Position sensors for a swinging lever sit on a flat plate, and this piece holds that plate upright on a housing, with a small wiring bracket of about 0.2 kg on its other side. Taking the housing's top face, its rear face and the shaft's centre plane as datums, the housing has M3 threads 16 mm to the near side and 22 mm to the far side, and 3 mm dowels 8 and 32 mm to the far side, all 7.5 mm ahead of the rear face. Plate and bracket share two M4 bolts, 28 mm to the far side and 29.5 and 40.5 mm up; the plate also needs 3 mm dowels at 20 mm, 35 mm up, and 42 mm, 26 mm up. Home must return after the plate has been off. The yearly number is 80, indoors.

Home position depends on this piece going back to the same place, so both joints have dowels and the screws only clamp. The foot has two 3.03 mm holes that slide over the housing's dowels, 24 mm apart. The upright has two 2.97 mm holes in which the plate's dowels are pressed.

I mill it from 6061 as one angle, because a bent sheet would put the bend's tolerance between the two sets of dowels. Wall and foot are both 4 mm thick, and the foot is 11.5 mm deep. Outline, wall and foot come from one side; the foot's holes are drilled and reamed from below.

The foot runs from 22 mm on the near side to 38 mm on the far side. The plate's outer dowel lies beyond that, so the upright flares out to 48 mm and rises 46 mm, with rounded corners where it widens.

The model, in CadQuery:

```python
"""Post. Built from its back face toward the lever; its foot stands on y = 0."""

import cadquery as cq

X_PLATE = 86
PRESS = 0.03  # comes off the holes that dowels are pressed into
DOWEL, DOWEL_SLIP = 3, 0.03  # a dowel is pressed into one piece, and the other slides on
CLEARANCE = {2.5: 2.9, 3: 3.4, 4: 4.5, 5: 5.5, 6: 6.6}
HOUSING = 76
TOP = HOUSING / 2
X_POST, POST_WALL, POST_FOOT, POST_UPRIGHT, POST_FLARE, POST_TOP = 74.5, 4, (-22, 38), (6, 48), (46, 60), 84
X_POST_SCREWS, POST_SCREWS, POST_DOWELS = 78.5, (-16, 22), (8, 32)
BRACKET_BOLTS = [(28, 67.5), (28, 78.5)]
SECTOR_DOWELS = [(20, 73), (42, 64)]

POST_LONG = X_PLATE - X_POST


def bolt_holes(points, d):
    """Holes through the upright, along z."""
    return cq.Workplane("XY").pushPoints([(-y, z - TOP) for y, z in points]).circle(d / 2).extrude(POST_WALL)


def foot_holes(places, d):
    """Holes through the foot, along y."""
    points = [(-y, X_PLATE - X_POST_SCREWS) for y in places]
    return cq.Workplane("XZ").pushPoints(points).circle(d / 2).extrude(-POST_WALL)


def post_face():
    """The post's outline, as (x, y) or (x, y, corner radius) points."""
    (near, far), (front, back), high = (-y for y in POST_FOOT), (-y for y in POST_UPRIGHT), POST_TOP - TOP
    return [(far, 0), (near, 0), (near, POST_WALL), (front, POST_WALL, 6), (front, high, 2), (back, high, 2), (back, POST_FLARE[1] - TOP, 6), (far, POST_FLARE[0] - TOP, 10)]


points = post_face()
post = cq.Workplane("XY").polyline([p[:2] for p in points]).close().extrude(POST_WALL)
for x, y, r in (p for p in points if len(p) > 2):
    post = post.edges("|Z").edges(cq.selectors.NearestToPointSelector((x, y, POST_WALL / 2))).fillet(r)

foot = (
    cq.Workplane("XY", origin=(-POST_FOOT[1], 0, 0))
    .box(POST_FOOT[1] - POST_FOOT[0], POST_WALL, POST_LONG, centered=False)
)

result = (
    post.union(foot)
    .cut(bolt_holes(BRACKET_BOLTS, CLEARANCE[4]))
    .cut(bolt_holes(SECTOR_DOWELS, DOWEL - PRESS))
    .cut(foot_holes(POST_SCREWS, CLEARANCE[3]))
    .cut(foot_holes(POST_DOWELS, DOWEL + DOWEL_SLIP))
)
```
